A telescopic driveshaft links a truck's chassis to its moving rear axle, and one of these forms each end, so 20,000 are needed a year. At the joint, it must hold a cross barrel 6 mm in diameter and 9 mm long, through which a 3 mm pin passes into a cup of 11.2 mm bore; the joint bends up to 25 degrees. The other end enters a sleeve with a hexagon bore, 12.3 mm across flats. The joints' centres are 199.5 mm apart at rest. The sleeve begins 16 mm from the front joint, where a 3 mm pin fixes it 30 mm from that joint's centre, and ends 24.5 mm from the rear one, where it slides up to 6 mm. Torque reaches 3.3 N m, in sand and damp.

One piece can serve both ends if it has the pin hole that only the front one uses. I saw it from 12 mm hexagon bar, so the sliding faces need no milling. The ball and neck are turned, the fork is sawn, and the piece is hardened right through. The barrel's ends bear on the fork at about 3 mm radius, with 540 N on each side, which calls for hard steel: 42CrMo4.

The ball is 11 mm across, with a 6.1 mm hole for the barrel and a 3.2 mm slot for the pin. The slot's floor is a ridge that falls away at 38 degrees on both sides, so the pin has room beyond the 25 degrees required. A 7 mm neck, with 4 mm radii at the ball, widens in a cone to the hexagon.

Ending 56 mm from its joint's centre, the rear yoke reaches 31.5 mm into the sleeve at rest and 25.5 mm when drawn out by 6 mm. A chamfer leads it in.

The model, in CadQuery:

```python
"""Shaft yoke. An end of the telescopic rear driveshaft. One is pinned in the sleeve; the other slides in it."""

from math import acos, cos, radians, sin, sqrt, tan
import cadquery as cq

CUP_D = 16
CUP_SLOT = 3.2
BARREL_D = 6
JOINT_BEND = 38
BONE_BALL = 11
BONE_END = 5.2
DRIVESHAFT_D = 7
BONE_PIN = 3
NECK_R = 4
YOKE_AF = 12
YOKE_NECK = 9
YOKE_HEX = 15
YOKE_PIN = 30
YOKE_L = 56
YOKE_CORNERS, YOKE_CHAMFER = 1.2 * YOKE_AF, 1.7


def fork_floor(centre=0):
    """The ridge over which the joint's pin swings, as points (y, z)."""
    ridge = centre - CUP_SLOT / 2 / cos(radians(JOINT_BEND))
    return [(y, ridge - abs(y) * tan(radians(JOINT_BEND))) for y in (-CUP_D / 2, 0, CUP_D / 2)]


def fork(centre=0):
    """What is cut from a ball to take a barrel and its pin."""
    top = centre + BONE_BALL
    barrel = cq.Workplane("YZ").center(0, centre).circle((BARREL_D + 0.1) / 2).extrude(BONE_BALL, both=True)
    slot = (
        cq.Workplane("YZ")
        .polyline([*fork_floor(centre), (CUP_D / 2, top), (-CUP_D / 2, top)])
        .close()
        .extrude(CUP_SLOT / 2, both=True)
    )
    return barrel.union(slot)


r, corner, ball = DRIVESHAFT_D / 2, YOKE_CORNERS / 2, BONE_BALL / 2

# The round between ball and neck: its centre, and the angle it spans
neck_x = r + NECK_R
neck_angle = acos(neck_x / (ball + NECK_R))
neck_z = -(ball + NECK_R) * sin(neck_angle)

turned = (
    cq.Workplane("XZ")
    .moveTo(0, BONE_END)
    .lineTo(sqrt(ball**2 - BONE_END**2), BONE_END)
    .threePointArc((ball, 0), (ball * cos(neck_angle), -ball * sin(neck_angle)))
    .threePointArc(
        (neck_x - NECK_R * cos(neck_angle / 2), neck_z + NECK_R * sin(neck_angle / 2)),
        (r, neck_z),
    )
    .lineTo(r, -YOKE_NECK)
    .lineTo(corner, -YOKE_HEX)
    .lineTo(corner, YOKE_CHAMFER - YOKE_L)
    .lineTo(corner - YOKE_CHAMFER, -YOKE_L)
    .lineTo(0, -YOKE_L)
    .close()
    .revolve(360, (0, 0, 0), (0, 1, 0))
)

# The hexagon has flats on +x and -x, and corners on +y and -y
hex_r = YOKE_AF / 2 / cos(radians(30))
hexagon = [(hex_r * cos(radians(a)), hex_r * sin(radians(a))) for a in range(30, 390, 60)]

yoke = (
    cq.Workplane("XY", origin=(0, 0, -YOKE_L))
    .polyline(hexagon)
    .close()
    .extrude(YOKE_L + BONE_BALL)
    .intersect(turned)
)

pin = cq.Workplane("YZ").center(0, -YOKE_PIN).circle(BONE_PIN / 2).extrude(YOKE_AF, both=True)

result = yoke.cut(fork()).cut(pin)
```
